- One sheet of the 43.5 mm stator stack of a two-phase stepper motor with 1.8° steps. The stack is also the motor's outer wall. Datum: motor axis.
- Rotor: Ø34.8, 50 teeth 0.9 mm wide; air gap 0.1 mm.
- Eight coils, each 3.3 mm wide on either side of its pole and 4.4 mm deep along it, on 0.25 mm insulation. A 1.6 mm needle winds them from inside.
- End caps: 57 mm square. M5 screw heads of Ø8.5 on a 47.14 mm square must pass along the corners.
- Four M3 clamping screws, 51 × 32 mm apart.
- Field: 200 Hz at 240 rpm. Holding torque 1.45 N m.
- The sheets must hold together through winding, before the screws are in.
- Indoors, winding up to 120 °C.
- 1,720,000 a year.

At 1.7 million sheets a year a progressive die is the only sensible tool. M400-50A at 0.5 mm keeps eddy losses low at 200 Hz.

Eight poles at 45° stand 6.25 rotor pitches apart, which gives the quarter-pitch step. Each pole has six teeth, 0.9 mm wide like the rotor's, but the slot mouths trim the outer two to about 0.8 mm at the tip. The pole is 6.5 mm wide, more than the 5.4 mm of its teeth, and the yoke is 4.2 mm, more than half a pole, so neither chokes the flux. The screw holes still leave 3.3 mm of yoke inside them.

The slots are 4.9 mm deep along the pole: 4.4 for the coil and two films. Their mouths are 2 mm wide for the needle. The corners are cut back 9.3 mm with an R4.5 root, which just clears the M5 heads.

Four half-sheared pegs, Ø2 and 0.25 mm high, press into the next sheet. They sit in the two sides without screws. The bore is honed to Ø35 in the stack. A sheet punched at that finished size would leave nothing to hone, so the die punches the bore to Ø34.9, for 0.05 mm of stock all round.

The model, in CadQuery:

```python
"""Stator lamination."""

from math import cos, radians, sin
import cadquery as cq

FRAME = 57
LOBE = 38.4  # width of each side between the corner reliefs
LOBE_R = 2
RELIEF_R = 4.5
TIE_PITCH = (51, 32)
TIE_HOLE = 3.4
SHEET = 0.5
PEG_D = 2  # half-sheared interlocks, which hold the stack until it is clamped
PEG_HEIGHT, PEG_GRIP = 0.25, 0.02
STATOR_PEG_PITCH = TIE_PITCH[::-1]  # in the two sides without screws
POLES = 8
POLE_ANGLE = 360 / POLES
POLE_TEETH = 6
POLE_WIDTH = 6.5
ROTOR_TEETH = 50
TOOTH_ANGLE = 360 / ROTOR_TEETH
TOOTH_WIDTH = 0.9
TOOTH_DEPTH = 0.9
STATOR_BORE = 35  # honed in the stack
HONING_STOCK = 0.05  # all round the punched bore
SHOE_ROOT = 19.4  # from the axis, along the pole
SHOE_TIP = 19.3  # from the axis, along the slot
SLOT_FLOOR = 24.3  # from the axis, along the pole
SLOT_MOUTH = 2  # bare iron, for a winding needle of 1.6
SLOT_R = 0.5


def turned(point, degrees):
    """The point turned about the axis."""
    x, y = point
    c, s = cos(radians(degrees)), sin(radians(degrees))
    return x * c - y * s, x * s + y * c


def frame():
    """The square with relieved corners that the stack and both caps share."""
    return (
        cq.Workplane()
        .box(FRAME, LOBE, SHEET, centered=(True, True, False))
        .union(cq.Workplane().box(LOBE, FRAME, SHEET, centered=(True, True, False)))
        .edges("|Z")
        .filter(lambda e: e.Center().Length > FRAME / 2)
        .fillet(LOBE_R)
        .edges("|Z")
        .filter(lambda e: e.Center().Length < FRAME / 2)
        .fillet(RELIEF_R)
    )


def slot_side():
    """One side of a winding slot that lies along +X: mouth, shoe tip, shoe root, floor and corner."""
    half = POLE_ANGLE / 2
    return [
        (SHOE_TIP / 2, -SLOT_MOUTH / 2),
        (SHOE_TIP, -SLOT_MOUTH / 2),
        turned((SHOE_ROOT, POLE_WIDTH / 2), -half),
        turned((SLOT_FLOOR, POLE_WIDTH / 2), -half),
        (SLOT_FLOOR / cos(radians(half)), 0),
    ]


def slot_corners():
    side = slot_side()
    return side + [(x, -y) for x, y in side[-2::-1]]


def winding_slot():
    return (
        cq.Workplane()
        .polyline(slot_corners())
        .close()
        .extrude(SHEET)
        .edges("|Z")
        .filter(lambda e: abs(abs(e.Center().y) - SLOT_MOUTH / 2) > 0.1)  # all but the mouth
        .fillet(SLOT_R)
    )


def stator_gap_angles():
    """Middles of the gaps between each pole's teeth."""
    return [pole * POLE_ANGLE + (gap - (POLE_TEETH - 2) / 2) * TOOTH_ANGLE for pole in range(POLES) for gap in range(POLE_TEETH - 1)]


def tooth_gap(start, end):
    """Corners of the gap between two parallel-sided teeth, along +X from one radius to another."""
    half = TOOTH_ANGLE / 2
    side = [turned((r, TOOTH_WIDTH / 2), -half) for r in sorted((start, end))]
    return side + [(x, -y) for x, y in reversed(side)]


def stator_sheet():
    sheet = (
        frame()
        .faces(">Z")
        .workplane(origin=(0, 0, 0))
        .hole(STATOR_BORE - 2 * HONING_STOCK)
        .rarray(*TIE_PITCH, 2, 2)
        .hole(TIE_HOLE)
    )

    slot = winding_slot()
    for pole in range(POLES):
        sheet = sheet.cut(slot.rotate((0, 0, 0), (0, 0, 1), (pole + 0.5) * POLE_ANGLE))

    corners = tooth_gap(STATOR_BORE / 2 - TOOTH_DEPTH, STATOR_BORE / 2 + TOOTH_DEPTH)
    gaps = cq.Workplane()
    for angle in stator_gap_angles():
        gaps = gaps.polyline([turned(corner, angle) for corner in corners]).close()
    return sheet.cut(gaps.extrude(SHEET))


def stator_pegs(diameter, z):
    return (
        cq.Workplane(origin=(0, 0, z))
        .rarray(*STATOR_PEG_PITCH, 2, 2)
        .circle(diameter / 2)
        .extrude(PEG_HEIGHT)
    )


result = (
    stator_sheet()
    .cut(stator_pegs(PEG_D, 0))
    .union(stator_pegs(PEG_D + PEG_GRIP, SHEET))
)
```
